Each end of a robot's two levelling rods turns on a pin that stands out from one side of a boss; with four to a machine, 1,600 are needed a year. From the boss's face, the rod's plane is at 22 mm, the rod's eye (60 mm across) begins at 7, a lip seal for a 25 mm shaft sits just inside it, and a matched pair of 20 x 37 x 9 bearings fills 12 to 30 mm, held by an end washer with an M6 screw. The bosses, at least 10 mm thick, have an 18 mm bore and eight holes for M4 screws from behind on a 36 mm circle; the pull reaches 1,830 N and reverses as the arm works.

The pull acts 22 mm out from the boss, which makes 40 N m at its face. A thread in the middle would work loose under a reversing load, so I spread it over a flange of 54 mm, drawn flat against the boss by the eight screws. The flange is 6 mm thick, which gives M4 one and a half diameters of thread and leaves 1 mm to the turning eye. An 18 mm spigot, 8 long, centres the pin and stays inside the thinnest boss.

From the flange the pin steps down once: 25 mm under the seal, then 20 for the bearings, with the shoulder at 12 mm. There the stress is 1,830 x 10 / 785 = 23 MPa. The journal stops 0.3 mm short of the bearings' end, so the washer clamps the rings and not the pin.

I turn it from 42CrMo4 bar, which stands reversing loads well, and grind the bearing seat and the seal track.

The model, in build123d:

```python
"""Rod pin. z = 0 is the rod's plane; the boss's face is at z = -22, and the journal points to +z."""

import math
from typing import NamedTuple
from build123d import *

X, Y, Z = Vector(1, 0, 0), Vector(0, 1, 0), Vector(0, 0, 1)
ORIGIN = Vector(0, 0, 0)
CUT = Mode.SUBTRACT
PLAY = 0.04              # comes off the diameter of every spigot
PITCH = {3: 0.5, 4: 0.7, 5: 0.8, 6: 1, 8: 1.25, 10: 1.5, 12: 1.75}
POINT = 0.182            # length of a 140 degree drill point over its diameter


class Holes(NamedTuple):
    """A pattern of like holes: spots lie on the face, way points out of the metal."""
    name: str
    spots: list
    way: Vector
    d: float
    depth: float
    kind: str = "drill"   # drill, ream or tap
    through: bool = True
    bore: tuple = None    # counterbore or spot face: diameter, depth
    sink: float = 0       # countersink diameter
    pitch: float = 0
    above: float = 0      # metal that stands over the face before drilling

    @property
    def core(self):
        return round(self.d - self.pitch + 0.001, 1) if self.kind == "tap" else self.d

    @property
    def drilled(self):
        return self.depth + (0 if self.through else 2 * self.pitch + 2 * (self.kind == "ream"))


def tapped(name, spots, way, d, depth, through=False, pitch=0, **more):
    return Holes(name, spots, way, d, depth, "tap", through, pitch=pitch or PITCH[d], **more)


def ring(centre, way, circle, count, start=0):
    """Points on a pitch circle square to an axis; angles count from +x toward +y, or toward +z on a level axis."""
    up = Z if abs(way.Y) > 0.5 else Y
    return [Vector(centre) + (X * math.cos(a) + up * math.sin(a)) * (circle / 2)
            for a in (math.radians(start + 360 * k / count) for k in range(count))]


def facing(at, way):
    """The plane at a point whose normal is way."""
    return Plane(Vector(at), x_dir=Y if abs(way.X) > 0.9 else (X - way * way.X).normalized(), z_dir=way)


ROD_BEARING = (20, 37, 9)
ROD_SEAL = (25, 32, 4)
EYE_SHOULDER = -10       # from the eye's middle
PIN_FLANGE_D = 54
PIN_FLANGE_T = 6
PIN_FACE = 22
PIN_SPIGOT_D = 18
PIN_CIRCLE = 36
PIN_SPIGOT_L = 8
ROD_RETAINER = (24.5, 4, 6)
END_GAP = 0.3            # journals end short of their bearings, so that the retainers clamp


def outline(corners, inset=0):
    """The closed wire through corners (x, y) or (x, y, radius), moved inward by inset."""
    points = [Vector(c[0], c[1]) for c in corners]
    turning = math.copysign(1, sum(a.cross(b).Z for a, b in zip(points, points[1:] + points[:1])))
    ends = []
    for k, corner in enumerate(corners):
        u, v = (points[k] - points[k - 1]).normalized(), (points[(k + 1) % len(points)] - points[k]).normalized()
        turn = math.atan2(u.cross(v).Z, u.dot(v))
        at = points[k] + Z.cross(u + v) * (turning * inset / (1 + u.dot(v)))
        radius = max(corner[2] - inset * turning * math.copysign(1, turn), 0.5) if len(corner) > 2 else 0
        run = radius * math.tan(abs(turn) / 2)
        ends.append((at - u * run, u, at + v * run))
    edges = []
    for (start, way, end), (following, *_) in zip(ends, ends[1:] + ends[:1]):
        if (end - start).length > 1e-6:
            edges.append(Edge.make_tangent_arc(start, way, end))
        if (following - end).length > 1e-6:
            edges.append(Edge.make_line(end, following))
    return Wire(edges)


def sketch(corners, plane=Plane.XY, inset=0):
    return Face(plane * outline(corners, inset))


def half_section(corners):
    """A section (radius, z) to revolve about Z."""
    return sketch(corners, Plane.XZ)


def spun(corners, at=ORIGIN, way=Z):
    """A solid of revolution (radius, height) about way."""
    return facing(at, way) * Solid.revolve(half_section(corners), 360, Axis.Z)


def drill(*patterns):
    """Cuts hole patterns from the piece that is being built."""
    tools = []
    for holes in patterns:
        top, r, core = holes.above + 1, holes.d / 2, holes.core / 2
        if holes.bore:
            mouth = [(holes.bore[0] / 2, top), (holes.bore[0] / 2, -holes.bore[1]), (r, -holes.bore[1])]
        else:
            mouth = [(holes.sink / 2, top), (holes.sink / 2, 0), (r, r - holes.sink / 2)] if holes.sink else [(r, top)]
        if holes.through:
            foot = [(r, -holes.depth - 0.5), (0, -holes.depth - 0.5)]
        else:
            foot = [(r, -holes.depth), (core, -holes.depth)] * (core < r)
            foot += [(core, -holes.drilled), (0, -holes.drilled - POINT * holes.core)]
        tools += [spun([(0, top), *mouth, *foot], spot, holes.way) for spot in holes.spots]
    if tools:
        add(tools, mode=CUT)


BEARINGS_END = EYE_SHOULDER + 2 * ROD_BEARING[2]


def broken(corners, size=0.5, at=None):
    """A turned section with its outer corners chamfered: all of them, or those listed."""
    points, out = [Vector(c) for c in corners], []
    turning = math.copysign(1, sum(a.cross(b).Z for a, b in zip(points, points[1:] + points[:1])))
    for k, p in enumerate(points):
        u, v = (p - points[k - 1]).normalized(), (points[(k + 1) % len(points)] - p).normalized()
        cut = p.X > 0 and u.cross(v).Z * turning > 0.99 and (at is None or k in at)
        out += [(round(q.X, 3), round(q.Y, 3)) for q in ((p - u * size, p + v * size) if cut else (p,))]
    return out


def turned(section, *patterns):
    """A piece that is one revolved section and some holes."""
    with BuildPart() as piece:
        revolve(half_section(section), Axis.Z)
        drill(*patterns)
    return piece.part


PIN_END = BEARINGS_END - END_GAP
PIN_SECTION = broken([(0, -PIN_FACE - PIN_SPIGOT_L), ((PIN_SPIGOT_D - PLAY) / 2, -PIN_FACE - PIN_SPIGOT_L),
                      ((PIN_SPIGOT_D - PLAY) / 2, -PIN_FACE), (PIN_FLANGE_D / 2, -PIN_FACE),
                      (PIN_FLANGE_D / 2, PIN_FLANGE_T - PIN_FACE), (ROD_SEAL[0] / 2, PIN_FLANGE_T - PIN_FACE),
                      (ROD_SEAL[0] / 2, EYE_SHOULDER),
                      (ROD_BEARING[0] / 2, EYE_SHOULDER), (ROD_BEARING[0] / 2, PIN_END), (0, PIN_END)])
PIN_THREADS = tapped("flange threads", ring(Z * (PIN_FLANGE_T - PIN_FACE), Z, PIN_CIRCLE, 8), Z, 4, PIN_FLANGE_T, True)
PIN_END_THREAD = tapped("retainer thread", [Z * PIN_END], Z, ROD_RETAINER[2], 14)

result = turned(PIN_SECTION, PIN_THREADS, PIN_END_THREAD)
```
